Please design the frame of a 5.2 kg benchtop lab pump, 3,000 a year. It forms floor, front, screen panel and back; a separate cover, 148 mm inside, underside at 207, closes top and sides with eight M4 screws.

Datum: bench, front face, centreline (x, depth, height).

- Front: 30 mm motor-mount nose at height 59.5; M4 screws round it on 30 and 47.14 squares; two 10 mm bosses at x ±32, height 46.5.
- Screen: glass 105.5×67, flush, centred at depth 23, height 167.5, leaning back 27°; fixings 119×60.
- Back, depth 231: inlet 27.5×47.5 at (-44, 88); 60 mm fan at (26, 82); circuit board 116×76 at height 162 with two 19.6×10.6 ports at (±25, 189); aerial opening 22×52 at (55, 162).
- Floor, height 8: supply 99×97 at (4, 162); feet at x ±61, depths 19 and 195; air inlet; earth stud.

The motor hangs 1 kg behind the front. Ethanol wiping.

Everything mounts on four faces that follow one another, so one folded strip of steel can carry them all and keep them earthed together. I use 1.5 mm DC01, laser-cut and bent. At this volume that needs no large tool, and each opening is a cut in the flat.

Once folded it is 147.4 mm wide, which leaves 0.3 mm a side inside the cover for paint. Front, screen panel and back have 22 mm side flanges. These stiffen the panels and hold the cover's eight clinch nuts, whose 5.4 mm holes sit about mid-flange, clear of the bends. Reliefs at the flange ends let each one fold without tearing, and mitred ends keep neighbours apart at the knee.

The nose hole is 30.6 mm, so the wall does not fight the mount for position. Eleven 4 × 50 mm slots in the floor let cooling air in. The fan's opening is cut as slots too, which leaves bars as a finger guard.

The part in FreeCAD (millimetres):

```python
"""Chassis."""

import math
import FreeCAD as App
import Part
from FreeCAD import Vector

WIDTH = 152
DEPTH = 231
FLOOR_Z = 8
KNEE_Z, SLOPE_ANGLE, SLOPE_L = 123, 27, 94
HEEL_Y, HEEL_Z = 218.5, 39  # the undercut at the foot of the back
COVER_T = 2
COVER_R = 18
SHEET_T, BEND_R, COAT_GAP = 1.5, 1.5, 0.3
FLANGE, FLANGE_MITRE, RELIEF = 22, 6, 1.5
COVER_SCREWS = [(11, 48), (38, 167), (220, 167), (220, 48)]  # y, z
FEET = [(x, y) for x in (-61, 61) for y in (19, 195)]
SCREEN_UP = 50
GLASS_W = 105.5
GLASS_H = 67
DISPLAY_PITCH = (119, 60)
AXIS_Z = 59.5
MOTOR_PITCH = 47.14
MOUNT_PITCH = 30
NOSE_D = 30
SUPPLY_AT = (4, 162)
SUPPLY_HOLES = [(-29, -3), (26, -3)]
INLET_AT, INLET_CUT, INLET_PITCH = (-44, 88), (27.5, 47.5), 40  # IEC 60320 C14
EARTH_AT = (-58, 120)
FAN_AT = (26, 82)
FAN_PITCH = 50
FAN_BORE = 57
VENT_W, VENT_PITCH, VENT_Y = 4, 7, 70
BOARD_Z = 162
BOARD_PITCH = (53, 66)
PORTS = [(-25, 27), (25, 27)]
PORT_CUT = (19.6, 10.6)
PORT_PITCH = 25
AERIAL_AT = (55, 0)
AERIAL_CUT = (22, 52)
CLINCH_HOLE, POST_HOLE, M3_HOLE, M4_HOLE, M5_HOLE = 5.4, 4.2, 3.4, 4.5, 5.5
THUMBSCREWS = [(-32, -13), (32, -13)]
INSERT_BOSS = 10
HALF = WIDTH / 2 - COVER_T - COAT_GAP
SLOPE_WAY = Vector(0, math.sin(math.radians(SLOPE_ANGLE)), math.cos(math.radians(SLOPE_ANGLE)))
KNEE = Vector(0, 0, KNEE_Z)
BROW = KNEE + SLOPE_WAY * SLOPE_L
MOTOR_HOLES = [(x * MOTOR_PITCH / 2, y * MOTOR_PITCH / 2) for x in (-1, 1) for y in (-1, 1)]
MOUNT_HOLES = [(x * MOUNT_PITCH / 2, y * MOUNT_PITCH / 2) for x in (-1, 1) for y in (-1, 1)]
FLOOR = App.Placement(Vector(0, 0, FLOOR_Z), App.Rotation())
FRONT = App.Placement(Vector(0, 0, AXIS_Z), App.Rotation(Vector(1, 0, 0), -90))
SLOPE = App.Placement(KNEE + SLOPE_WAY * SCREEN_UP, App.Rotation(Vector(1, 0, 0), -90 - SLOPE_ANGLE))
REAR = App.Placement(Vector(0, DEPTH, 0), App.Rotation(Vector(1, 0, 0), 90))


def side_line(corners, inset):
    """The edges of the bent sheet's side profile, inset from its outside."""
    normals = [Vector(1, 0, 0).cross((b - a).normalize()) for a, b in zip(corners, corners[1:])]
    outer = BEND_R + SHEET_T
    edges, at = [], corners[0] + normals[0] * inset
    for corner, n1, n2 in zip(corners[1:-1], normals, normals[1:]):
        centre = corner + (n1 + n2) * (outer / (1 + n1.dot(n2)))
        first, middle, last = [centre - n * (outer - inset) for n in (n1, (n1 + n2).normalize(), n2)]
        edges += [Part.LineSegment(at, first).toShape(), Part.Arc(first, middle, last).toShape()]
        at = last
    edges.append(Part.LineSegment(at, corners[-1] + normals[-1] * inset).toShape())
    return edges


def chassis_flanges(start, end, ends, reliefs):
    """The room for, and the pair of, flanges on the face that runs from start to end; ends: how far they stay from each."""
    way, length, outer = end - start, (end - start).Length, BEND_R + SHEET_T
    face = App.Placement(start, App.Rotation(Vector(0, 1, 0), way)).toMatrix()
    first, last = ends[0], length - ends[1]

    x, k = HALF - outer, math.sqrt(0.5)
    section = Part.Wire([
        Part.Arc(Vector(x, first, 0), Vector(x + outer * k, first, outer - outer * k), Vector(HALF, first, outer)).toShape(),
        Part.LineSegment(Vector(HALF, first, outer), Vector(HALF - SHEET_T, first, outer)).toShape(),
        Part.Arc(Vector(HALF - SHEET_T, first, outer), Vector(x + BEND_R * k, first, outer - BEND_R * k), Vector(x, first, SHEET_T)).toShape(),
        Part.LineSegment(Vector(x, first, SHEET_T), Vector(x, first, 0)).toShape(),
    ])
    bend = Part.Face(section).extrude(Vector(0, last - first, 0))
    points = [(first, outer), (last, outer), (last - FLANGE_MITRE * (ends[1] == RELIEF), FLANGE), (first + FLANGE_MITRE * (ends[0] == RELIEF), FLANGE)]
    outline = Part.makePolygon([Vector(HALF, y, z) for y, z in points + points[:1]])
    flange = bend.fuse(Part.Face(outline).extrude(Vector(-SHEET_T, 0, 0)))
    flange = flange.fuse(flange.mirror(Vector(0, 0, 0), Vector(1, 0, 0)))

    room = Part.makeBox(outer, last - first, outer + 1, Vector(HALF - outer, first, -1))
    for y0, y1 in ((first - reliefs[0], first), (last, last + reliefs[1])):
        room = room.fuse(Part.makeBox(outer + RELIEF, y1 - y0, outer + 2, Vector(HALF - outer - RELIEF / 2, y0, -1)))
    room = room.fuse(room.mirror(Vector(0, 0, 0), Vector(1, 0, 0)))
    return room.transformed(face), flange.transformed(face)


def hole(x, y, radius):
    """A cutter for a round hole in the sheet."""
    return Part.makeCylinder(radius, 3 * SHEET_T, Vector(x, y, -SHEET_T))


def window(x, y, width, height, radius):
    """A cutter for a rectangular hole with round corners."""
    box = Part.makeBox(width, height, 3 * SHEET_T, Vector(x - width / 2, y - height / 2, -SHEET_T))
    return box.makeFillet(radius, [e for e in box.Edges if e.BoundBox.ZLength > SHEET_T])


def slot(x, y, length, width):
    """A cutter for a slot that runs along y."""
    r, h, z = width / 2, length / 2 - width / 2, -SHEET_T
    a, b = Vector(x + r, y - h, z), Vector(x + r, y + h, z)
    c, d = Vector(x - r, y + h, z), Vector(x - r, y - h, z)
    outline = Part.Wire([
        Part.LineSegment(a, b).toShape(),
        Part.Arc(b, Vector(x, y + h + r, z), c).toShape(),
        Part.LineSegment(c, d).toShape(),
        Part.Arc(d, Vector(x, y - h - r, z), a).toShape(),
    ])
    return Part.Face(outline).extrude(Vector(0, 0, 3 * SHEET_T))


corners = [BROW, KNEE, Vector(0, 0, FLOOR_Z), Vector(0, HEEL_Y, FLOOR_Z), Vector(0, DEPTH, HEEL_Z), Vector(0, DEPTH, BROW.z)]
outside, inside = side_line(corners, 0), side_line(corners, SHEET_T)
brow_end = Part.LineSegment(inside[0].Vertexes[0].Point, outside[0].Vertexes[0].Point).toShape()
rear_end = Part.LineSegment(outside[-1].Vertexes[-1].Point, inside[-1].Vertexes[-1].Point).toShape()
profile = Part.Face(Part.Wire(outside + [rear_end] + inside[::-1] + [brow_end]))
chassis = profile.translated(Vector(-HALF, 0, 0)).extrude(Vector(2 * HALF, 0, 0))
chassis = chassis.makeFillet(COVER_R - 0.5, [e for e in chassis.Edges if e.CenterOfMass.z > BROW.z - SHEET_T and e.Length < 2 * SHEET_T])

for k, ends, reliefs in ((0, (FLANGE, RELIEF), (RELIEF, RELIEF)), (1, (RELIEF, 4), (RELIEF, 4)), (4, (2, FLANGE), (1.2, RELIEF))):
    room, flanges = chassis_flanges(corners[k], corners[k + 1], ends, reliefs)
    chassis = chassis.cut(room).fuse(flanges).removeSplitter()

chassis = chassis.cut([Part.makeCylinder(CLINCH_HOLE / 2, WIDTH, Vector(-WIDTH / 2, y, z), Vector(1, 0, 0)) for y, z in COVER_SCREWS])

floor = [hole(x, y, CLINCH_HOLE / 2) for x, y in FEET]
floor += [hole(SUPPLY_AT[0] + x, SUPPLY_AT[1] + y, M3_HOLE / 2) for x, y in SUPPLY_HOLES]
floor.append(hole(*EARTH_AT, 2))
floor += [slot((k - 5) * VENT_PITCH, VENT_Y, 50, VENT_W) for k in range(11)]  # air comes in under the motor

front = [hole(0, 0, NOSE_D / 2 + 0.3)]
front += [hole(x, y, M4_HOLE / 2) for x, y in MOTOR_HOLES + MOUNT_HOLES]
front += [hole(x, -y, INSERT_BOSS / 2 + 0.5) for x, y in THUMBSCREWS]

slope = [window(0, 0, GLASS_W + 1, GLASS_H + 1, 1)]
slope += [hole(x * DISPLAY_PITCH[0] / 2, y * DISPLAY_PITCH[1] / 2, POST_HOLE / 2) for x in (-1, 1) for y in (-1, 1)]

rear = [window(*INLET_AT, *INLET_CUT, 1)]
rear += [hole(INLET_AT[0] + x * INLET_PITCH / 2, INLET_AT[1], POST_HOLE / 2) for x in (-1, 1)]
rear += [hole(FAN_AT[0] + x * FAN_PITCH / 2, FAN_AT[1] + y * FAN_PITCH / 2, M5_HOLE / 2) for x in (-1, 1) for y in (-1, 1)]
for x in [(k - 3) * VENT_PITCH for k in range(7)]:
    rear.append(slot(FAN_AT[0] + x, FAN_AT[1], round((FAN_BORE ** 2 - 4 * x ** 2) ** 0.5) - 2, VENT_W))
rear += [hole(x * BOARD_PITCH[0], BOARD_Z + y * BOARD_PITCH[1] / 2, POST_HOLE / 2) for x in (-1, 0, 1) for y in (-1, 1)]
for x, y in PORTS:
    rear.append(window(x, BOARD_Z + y, *PORT_CUT, 2))
    rear += [hole(x + side * PORT_PITCH / 2, BOARD_Z + y, 1.6) for side in (-1, 1)]
rear.append(window(AERIAL_AT[0], BOARD_Z + AERIAL_AT[1], *AERIAL_CUT, 2))

for place, cutters in ((FLOOR, floor), (FRONT, front), (SLOPE, slope), (REAR, rear)):
    chassis = chassis.cut([c.transformed(place.toMatrix()) for c in cutters])

result = chassis.removeSplitter()
Part.show(result)
```
